Every tray of a serving robot lies on a 4 mm aluminium plate, and a support at each end joins that plate to an upright; 4,800 supports are needed a year. Take the upright's face, which is a 3 mm plastic liner, and the plate's underside as datum. Behind the liner the upright has vertical slots at x = ±60 for M5 screws and nuts. M4 screws come down through the plate at x = ±80, 14 mm from the face. Worst case, 10 kg stands at one end of the tray and 175 mm off its middle, which puts 156 N on one of these screws' places and lifts the other with 58 N. Dishes stand below, so nothing may hang more than 30 mm down. Food, drinks and wiping are daily.

A simple angle does this: a ledge under the plate and a leg against the upright, laser cut from 2 mm S355 and bent once.

The ledge is 176 mm wide, to take both M4 places, and reaches out 26 mm. The 156 N stands only 8 mm from the ledge's end, so it spreads over about 8 + 14 = 22 mm of the bend, whose section modulus is 22 × 2² / 6 = 14.7 mm³. The stress there is 156 × 14 / 14.7 = 149 MPa, against a yield of 355, so 2 mm is enough.

The leg hangs 23 mm, inside the 30 allowed. Its M5 holes lie 14 mm down, which leaves 9 mm below them, less 0.5 for the broken edge, to lean on the liner; the worst screw carries about 192 N and is pulled with 192 × 14 / 8.5 = 316 N.

Square corners on the ledge and the leg would be points of 2 mm steel, which a hand that wipes below the tray can meet, so all four are rounded to 5 mm. The outline's edges are broken by 0.5 mm before the part is coated. The rims of the nuts' holes are left as cut, since the nuts clinch in that metal.

Sheet of 2 mm holds fewer than three turns of an M4 thread, so clinch nuts are pressed in from below. S355 this thin has a strength of 510 MPa or more and is harder than the HRB 80 that plain steel clinch nuts take, so they must be the hardened kind made for stainless sheet, and the sheet no harder than the HRB 90 that these take. Black powder coating protects the steel against food and cleaning; the nuts go in before it, with their threads plugged, since a coat in their 5.4 mm holes would keep them from clinching.

The part in FreeCAD (millimetres):

```python
"""Tray bracket. Its leg is bolted through a liner at y = 0, and the tray's plate lies on its ledge at z = 0"""

import math
import FreeCAD as App
import Part
from FreeCAD import Vector

CLEAR = {3: 3.4, 4: 4.5, 5: 5.5, 6: 6.6, 8: 9, 10: 11}  # clearance holes, ISO 273 medium
FRONT_Y = -178
REAR_Y = 200
TRAY_Y = (FRONT_Y + REAR_Y) / 2
TRAY_SCREWS = [(x * 80, y * 175) for y in (-1, 1) for x in (1, -1)]
LEDGE_T, LEDGE_W, LEDGE_REACH, LEDGE_H, LEDGE_SCREW_DROP, LEDGE_CORNER_R = 2, 176, 26, 23, 14, 5  # tray brackets
SLOT_X = 60
CLINCH_D = 5.4


def pair(x, y=0):
    return [(x, y), (-x, y)]


def bent_section(reach, height, t, r):
    """The section of a bent sheet, at the bracket's left end; r is the inner radius of the bend."""
    x = -LEDGE_W / 2
    c = r + t  # the bend's outer radius, and its centre's distance from both outer faces

    def at(y, z):
        return Vector(x, y, z)

    def middle(radius):
        return at(c - radius * math.sqrt(0.5), -c + radius * math.sqrt(0.5))

    return Part.Face(Part.Wire([
        Part.LineSegment(at(reach, 0), at(c, 0)).toShape(),
        Part.Arc(at(c, 0), middle(c), at(0, -c)).toShape(),
        Part.LineSegment(at(0, -c), at(0, -height)).toShape(),
        Part.LineSegment(at(0, -height), at(t, -height)).toShape(),
        Part.LineSegment(at(t, -height), at(t, -c)).toShape(),
        Part.Arc(at(t, -c), middle(r), at(c, -t)).toShape(),
        Part.LineSegment(at(c, -t), at(reach, -t)).toShape(),
        Part.LineSegment(at(reach, -t), at(reach, 0)).toShape(),
    ]))


LEDGE_NUTS = [(x, y + TRAY_Y - FRONT_Y) for x, y in TRAY_SCREWS[:2]]

bracket = bent_section(LEDGE_REACH, LEDGE_H, LEDGE_T, LEDGE_T).extrude(Vector(LEDGE_W, 0, 0))
holes = [
    Part.makeCylinder(CLEAR[5] / 2, 3 * LEDGE_T, Vector(x, -1.5 * LEDGE_T, z), Vector(0, 1, 0))
    for x, z in pair(SLOT_X, -LEDGE_SCREW_DROP)
]
holes += [Part.makeCylinder(CLINCH_D / 2, 3 * LEDGE_T, Vector(x, y, -1.5 * LEDGE_T)) for x, y in LEDGE_NUTS]
bracket = bracket.cut(holes)

# Hands wipe round these corners; the outline's edges, drawn sharp, are broken by 0.5 too, but not the rims of the nuts' holes
corners = [
    e for e in bracket.Edges
    if abs(abs(e.CenterOfMass.x) - LEDGE_W / 2) < 0.01
    and (abs(e.CenterOfMass.y - LEDGE_REACH) < 0.01 or abs(e.CenterOfMass.z + LEDGE_H) < 0.01)
]
result = bracket.makeFillet(LEDGE_CORNER_R, corners)
Part.show(result)
```
